- Job: body of a wafer robot's hand, carrying three pads for a 300 mm wafer.
- Datum: wrist spigot axis on the mounting face, x forward, z up.
- Wrist: 5.5 mm spigot; three 4 h6 dowels on a 42 mm circle, one at 180°. It takes an end 50 mm wide up to x = 20, rounded at R25, and clamps up to x = 21.5.
- Rear pad: 25 × 9 mm, corners R0.8, centred at x = 82.5.
- Tip pads: 15.5 × 7 mm, centred at x = 351.3, y = ±80.9, long axes 35.5° outward. Each has a round-ended slot underneath, 8.1 × 3.1 × 0.7 mm, centred 1 mm outward of its middle.
- All pad undersides at z = 1.85, with 0.05 mm free below.
- Loads: 0.57 N on the rear pad, 0.34 N on each tip pad. Tips may sink 0.6 mm, own weight included.
- Room: 200 mm wide, up to x = 380 and z = 3.1. Mass: 299 g at most.
- Dry cleanroom; no loose particles.
- 200 a year.

Sag sets the material. A 2.8 mm alumina plate, 52 mm wide at the shank, sinks about 0.54 mm at the tips with the wafer on. Aluminium of that thickness would sink over 2 mm. The front is forked, since filling it would add 100 g and break the mass limit.

Firing shrinks alumina by 15 to 20%. Even with that allowed for, sizes scatter by about 1%, more than 3 mm at the tip pads, so all cutting is done after firing, with diamond tools. The rear pad gets a pocket 1 mm deep with 0.1 mm of play a side. Each tip has a step 1 mm deep with an 8 × 3 × 0.7 mm key that fits the pad's slot.

Only the spigot hole is a close fit. The dowel holes are 4.2 mm, so that position errors on both sides don't stop assembly. Outer edges are broken by 0.3 mm against chipping, and the feet of pocket, risers and keys have 0.1 mm radii against cracks.

The model, in CadQuery:

```python
"""Blade."""

import math

import cadquery as cq

blade_t = 2.8  # stiff enough to keep the loaded tips' droop under 0.6
mount_w = 50  # its round end is centred on the centre hole
shoulder_x = 21.5
shank_w = 52
knee_x = 158  # where the shank spreads into the fork
knee_r = 4  # left by the wheel
fork_x = 244  # where the tines' inner edges would meet
root_r = 30
tine_angle = 35.5  # inner edge to centreline
tine_l = 142.5  # along the inner edge, from fork_x
tip_w = 7.5
tip_r = 0.5  # corners of the tips and of their pads
edge_break = 0.3  # against chips and particles
spigot_d = 5.5  # ground H7 (ISO 286) for the spigot, which centres the hand
bolt_d = 4.2  # drilled, a slip fit on the wrist's 4 h6 hollow dowels round the screws, which clock it for teaching
bolt_circle_d = 42
bolt_count = 3
bolt_start = 180  # one hole lies on the centreline, at the rear
site_depth = 1  # tip steps, and the rear pad's pocket
site_root_r = 0.1  # at the foot of risers, keys and the pocket's walls, against cracks
step_l = 16
pad_play = 0.1  # to the risers, and to the walls of the pocket, which locate the rear pad
key_l = 8  # a key stands on each step: it locates and clocks the pad, and takes knocks off the bond
key_w = 3
key_h = 0.7
key_shift = 1  # outward from the pad's middle, which leaves the wheel room at the riser
tip_pad_l = 15.5
tip_pad_w = 7  # flush with the tine's inner edge
rear_pad_l = 25
rear_pad_w = 9
rear_pad_r = 0.8  # to enter its milled pocket
rear_pad_x = 82.5
shoulder_r = (shank_w - mount_w) / 2  # the wheel leaves the shoulders round
site_z = blade_t - site_depth
riser_l = tine_l - step_l
pocket_l = rear_pad_l + 2 * pad_play
pocket_w = rear_pad_w + 2 * pad_play
pocket_r = rear_pad_r + pad_play

# The left tine at the level of its step: x along its inner edge from fork_x, y across from that edge outward
tine = cq.Plane(
    origin=(fork_x, 0, site_z),
    xDir=(math.cos(math.radians(tine_angle)), math.sin(math.radians(tine_angle)), 0),
    normal=(0, 0, 1),
)


def blade_blank():
    """Round mounting end, shoulders, shank and two tapered tines with square tips."""
    tip_outer = tine.toWorldCoords((tine_l, tip_w))
    tip_inner = tine.toWorldCoords((tine_l, 0))
    shoulder_root_x = shoulder_x - shoulder_r
    # Middle of the left shoulder's arc
    shoulder_mid_x = shoulder_root_x + shoulder_r * math.sqrt(0.5)
    shoulder_mid_y = shank_w / 2 - shoulder_r * math.sqrt(0.5)
    blank = (
        cq.Workplane("XY")
        .moveTo(0, -mount_w / 2)
        .threePointArc((-mount_w / 2, 0), (0, mount_w / 2))
        .lineTo(shoulder_root_x, mount_w / 2)
        .threePointArc((shoulder_mid_x, shoulder_mid_y), (shoulder_x, shank_w / 2))
        .lineTo(knee_x, shank_w / 2)
        .lineTo(tip_outer.x, tip_outer.y)
        .lineTo(tip_inner.x, tip_inner.y)
        .lineTo(fork_x, 0)
        .lineTo(tip_inner.x, -tip_inner.y)
        .lineTo(tip_outer.x, -tip_outer.y)
        .lineTo(knee_x, -shank_w / 2)
        .lineTo(shoulder_x, -shank_w / 2)
        .threePointArc((shoulder_mid_x, -shoulder_mid_y), (shoulder_root_x, -mount_w / 2))
        .close()
        .extrude(blade_t)
    )
    for corner_x, radius in ((knee_x, knee_r), (tip_outer.x, tip_r), (tip_inner.x, tip_r), (fork_x, root_r)):
        blank = blank.edges("|Z").filter(lambda e: abs(e.Center().x - corner_x) < 0.01).fillet(radius)
    return blank


def tip_steps():
    """What the two steps take off the tips; each riser is square to its tine's inner edge."""
    key = (
        cq.Workplane(tine)
        .moveTo(riser_l + pad_play + tip_pad_l / 2 + key_shift, tip_pad_w / 2)
        .slot2D(key_l, key_w)
        .extrude(key_h)
        .faces(">Z")
        .edges()
        .chamfer(edge_break)
    )
    step = (
        cq.Workplane(tine)
        .moveTo(riser_l + step_l, tip_w / 2)
        .rect(2 * step_l, 3 * tip_w)
        .extrude(site_depth)
        .cut(key)
        .faces("<Z")
        .edges()
        .fillet(site_root_r)
    )
    return step.mirror("XZ", union=True)


def rear_pocket():
    return (
        cq.Workplane("XY", origin=(rear_pad_x, 0, site_z))
        .rect(pocket_l, pocket_w)
        .extrude(site_depth)
        .edges("|Z")
        .fillet(pocket_r)
        .faces("<Z")
        .edges()
        .fillet(site_root_r)
    )


blade = blade_blank().cut(tip_steps()).cut(rear_pocket())

# Wrist holes
blade = (
    blade.faces(">Z")
    .workplane(origin=(0, 0, blade_t))
    .hole(spigot_d)
    .polarArray(bolt_circle_d / 2, bolt_start, 360, bolt_count)
    .hole(bolt_d)
)

# The edges of both sides and of the steps are broken, which also leads spigot, dowels and rear pad in
blade = blade.faces("<Z or >Z").edges().chamfer(edge_break)
# Each step's rim is one smooth run of edges, taken here by its end at the tip
tip = tine.toWorldCoords((tine_l, tip_w / 2))
step_ends = cq.selectors.NearestToPointSelector((tip.x, tip.y, site_z)) + cq.selectors.NearestToPointSelector(
    (tip.x, -tip.y, site_z)
)
blade = blade.edges(step_ends).chamfer(edge_break)

result = blade
```
